- Front half of a gas tower that blows nitrogen evenly between 25 wafers. Datum: axis of the tower's foot, the plane where the halves meet, and the pod's floor; mm.
- Back half, PC: 26 wide, from 9.5 to 253.5 up, narrowing to 16 in the lowest 3. Its foot, 10.4 across, rises to 11.2; gas enters by a 6.6 bore, 50 l/min at most.
- A porous strip, 20.6 x 2 x 237, stands from 13.8 to 251 up. Tongues on the back half end 3.25 ahead of the joint and keep the strip forward.
- Wafer undersides: 11.5 up, then every 10. Their axis lies 141 ahead and 94 aside; radius 150, 0.775 thick. The shut door holds them 2 further back and 1.2 higher.
- The halves are never parted again. Two a pod, 60,000 a year; dried at 70 °C.

Even flow is the task, and the strip does the metering. The front half only has to hold it and keep out of its way. Its 24 slots, 14 x 3.6 mm, lie halfway between the undersides of neighbouring wafers at rest. With the door shut the wafers stand 1.2 mm higher, and each slot's lower edge is still 1.2 mm above the wafer under it. Together they open about 1,200 mm², some 35 times the 34 mm² feed bore, so they hardly throttle the gas.

The strip covers each slot by 3.3 mm at either side, so gas has to pass through it. The half is 7.5 mm deep with a 2 mm wall. That puts the strip's seat 5.5 mm ahead of the joint, and leaves 0.25 mm between strip and tongues.

The material is PC, which welds ultrasonically to the back half. A flat rim would weld poorly, so a ridge that melts away runs along the middle of its 2 mm width, as far as the foot's notch. It is 0.5 mm high, with 60° between its flanks and a tip 0.05 mm wide. The half is moulded open and shut, with the slots along the pull. The outer edges are rounded by 2.5 mm, and the nearest wafer stays over 4 mm away. A round notch goes round the foot. At the foot's own 10.4 mm it would have no play and could bind before the weld has closed, so it is 10.6 mm across. That leaves a gap of 1.6 mm², 5% of the feed bore, where a little gas escapes below the lowest wafer; the strip still meters the rest.

The part in build123d (millimetres):

```python
"""Tower front."""

from functools import cache
from math import radians, tan
from build123d import *

MID = 166.5
DRAFT = 0.6
SLOPE = tan(radians(DRAFT))
CUT = Mode.SUBTRACT
WAFERS = 25
PITCH = 10
FIRST_WAFER = 44
LEVELS = [FIRST_WAFER + PITCH * i for i in range(WAFERS)]
WALL = 3.5
HALF_H = 139
INLETS = [(-94, 141), (94, 141)]
INLET_Z = MID - HALF_H + WALL + INLETS[0][1] * SLOPE
TOWER_W = 26
TOWER_Z = (42, 286)
TOWER_FRONT = 7.5
TOWER_SLOT = (14, 3.6)
FOOT_D = 14
TOWER_WALL = 2
SPIGOT_D = 10.4
RIDGE_H = 0.5  # the weld's ridge
RIDGE_TIP = 0.05


def mirrored(half):
    """Points of a right half, closed by the left one."""
    return [*half, *[(-x, *rest) for x, *rest in reversed(half)]]


def polygon(points):
    """A face; a third number rounds that corner."""
    with BuildSketch() as s:
        Polygon(*[at[:2] for at in points], align=None)
        for x, y, r in (at for at in points if len(at) == 3):
            fillet(s.vertices().sort_by_distance((x, y, 0))[0], r)
    return s.face()


def prism(points, plane, amount, taper=0, both=False):
    """A polygon on a plane, extruded along that plane's normal."""
    with BuildPart() as p:
        with BuildSketch(plane):
            add(polygon(points))
        extrude(amount=amount, dir=plane.z_dir, taper=taper, both=both)
    return p.part


def rod(d, z0, z1):
    return Solid.make_cylinder(d / 2, z1 - z0, Plane.XY.offset(z0))


def tower_outline(inset):
    """The tower seen from the front, so far inside its skin."""
    low, high = (z - INLET_Z for z in TOWER_Z)
    return mirrored([(FOOT_D / 2 + 1 - inset / 2, low + inset), (TOWER_W / 2 - inset, low + 3 + inset * 0.6), (TOWER_W / 2 - inset, high - inset)])


def tower_box(deep, side, inset):
    """The front (side -1) or back of the tower's body, so far inside its skin. The origin lies on the floor."""
    with BuildPart() as p:
        add(prism(tower_outline(inset), Plane.XZ, side * (inset - deep), taper=1))
        fillet(p.faces().sort_by(Axis((0, 0, 0), (0, side, 0)))[-1].edges(), 2.5 - inset)
    return p.part


def weld_ridge():
    """It runs along the middle of the rim, with 60 degrees between its flanks, and melts away in the weld."""
    outside, inside = (prism(tower_outline(TOWER_WALL / 2 + s * RIDGE_TIP / 2), Plane.XZ.offset(-RIDGE_H), RIDGE_H, s * 30) for s in (-1, 1))
    return outside - inside


@cache
def make_tower_front():
    with BuildPart() as p:
        add(tower_box(TOWER_FRONT, -1, 0))
        add(weld_ridge())
        # The notch has 0.1 of play round the foot; its cylinder is turned so that the seam stays off the rim
        notch = Rot(0, 0, 90) * rod(SPIGOT_D + 0.2, 0, TOWER_Z[0] - INLET_Z + 3)
        add([tower_box(TOWER_FRONT, -1, TOWER_WALL), notch], mode=CUT)
        with BuildSketch(Plane.XZ.offset(TOWER_FRONT)):
            with Locations([(0, z + PITCH / 2 - INLET_Z) for z in LEVELS[:-1]]):
                RectangleRounded(*TOWER_SLOT, 1)
        extrude(amount=-TOWER_WALL, mode=CUT)
    return p.part


result = make_tower_front()
```
